- This plate closes the tail of an underwater drone between two side plates. It holds an upright thruster and the tether's eye.
- Datum: centre line and the vehicle's middle plane; heights are upward.
- Side plates: 195 mm apart, with M4 clearance holes at heights 52 and 100 mm.
- Thruster: its pad lies on the front face, with M4 threads 32 mm to each side at heights 96.5 and 107.5 mm. It pushes 85 N up or down, 80 mm ahead of the face.
- Tether eye: M8, on the centre line at height 64 mm, pulled aft with 600 N.
- A 7 mm cable passes through, 76 mm left at height 78 mm.
- A cover rests on top at height 114 mm, with M4 screws 72 mm to each side.
- Sea water. 60 needed a year.

The tether's pull bends the plate between its side screws, and those screws need threads in the edge. Both point to 8 mm aluminium 6061-T6: an M4 thread keeps 2 mm on each side. The outline and windows are laser-cut, the edge holes are drilled and tapped in a jig, and the plate is anodised.

It is 74 mm high. Two windows, 62 x 33 mm, flank the eye, and the cable passes the left one. The weakest section runs through a window and two thruster holes, 32 mm from the centre, where 32 mm of height is left. There 300 N x 65.5 mm / 341 mm³ gives 58 MPa, against a yield of 276.

The thruster's moment is 85 x 0.08 = 6.8 N m. Side screws 48 mm apart take it with about 71 N each. The eye is threaded into the plate.

The part in FreeCAD (millimetres):

```python
"""Transom. Holds the tail thruster and the tether eye. The plate's x runs to the right, y up from the middle plane, z forward from the aft face; the thrusters' mouths and planes are in the drone's axes, with y aft and z up."""

import FreeCAD as App
import Part
from FreeCAD import Vector

PITCH = {3: 0.5, 4: 0.7, 5: 0.8, 6: 1.0, 8: 1.25, 10: 1.5, 16: 1.5}
CLEAR = {3: 3.4, 4: 4.5, 5: 5.5, 6: 6.6, 8: 9}
RUN_OUT = 3  # pitches drilled beyond a blind thread
CHEEK_IN = 97.5
CHEEK_TOP = 114
BEAM_LOW = 40
BRACKET_T = 8
TRANSOM_SCREW_Z, EYE_Z = (52, 100), 64
COVER_SCREW_X = 72
TAIL_MOUTH = (0, 606, 139)  # upright, over open water
PAD_Y = 80
PAD_Z = 37
PAD_HOLES = (64, 11)
PAD_SPOTS = [Vector(i * PAD_HOLES[0] / 2, PAD_Y, PAD_Z + k * PAD_HOLES[1] / 2) for i in (-1, 1) for k in (-1, 1)]
SIDES = (1, -1)  # right, left


def upright(shape):
    return [e for e in shape.Edges if e.BoundBox.ZLength > BRACKET_T / 2]


def window(u0, u1, v0, v1, radius):
    block = Part.makeBox(abs(u1 - u0), v1 - v0, BRACKET_T, Vector(min(u0, u1), v0, 0))
    return block.makeFillet(radius, upright(block))


def drilled(d, depth, at, way):
    """A hole from a place on a face, with way along its outward normal."""
    return Part.makeCylinder(d / 2, depth, at, way * -1)


def tapped(d, depth, at, way):
    """A blind thread, with its core hole running on."""
    thread = drilled(d, depth, at, way)
    core = drilled(round(d - PITCH[d], 1), depth + RUN_OUT * PITCH[d], at, way)
    return thread.fuse(core)


# The tail thruster's plane: z down its axis, y towards its pad
TAIL_PLANE = App.Placement(Vector(*TAIL_MOUTH), App.Rotation(Vector(0, 1, 0), 180))

low = BEAM_LOW
plate = Part.makeBox(2 * CHEEK_IN, CHEEK_TOP - low, BRACKET_T, Vector(-CHEEK_IN, low, 0))
plate = plate.makeFillet(4, [e for e in upright(plate) if e.CenterOfMass.y < low + 1])

cuts = [window(s * 26, s * 88, 58, 91, 8) for s in SIDES]  # the tether passes the left one

FORWARD = Vector(0, 0, 1)
for p in [TAIL_PLANE.multVec(spot) for spot in PAD_SPOTS]:
    cuts.append(drilled(CLEAR[4], BRACKET_T, Vector(p.x, p.z, BRACKET_T), FORWARD))
cuts.append(drilled(8, BRACKET_T, Vector(0, EYE_Z, BRACKET_T), FORWARD))  # M8

for s in SIDES:
    for z in TRANSOM_SCREW_Z:
        cuts.append(tapped(4, 12, Vector(s * CHEEK_IN, z, BRACKET_T / 2), Vector(s, 0, 0)))
    cuts.append(tapped(4, 12, Vector(s * COVER_SCREW_X, CHEEK_TOP, BRACKET_T / 2), Vector(0, 1, 0)))

result = plate.cut(cuts).removeSplitter()
Part.show(result)
```
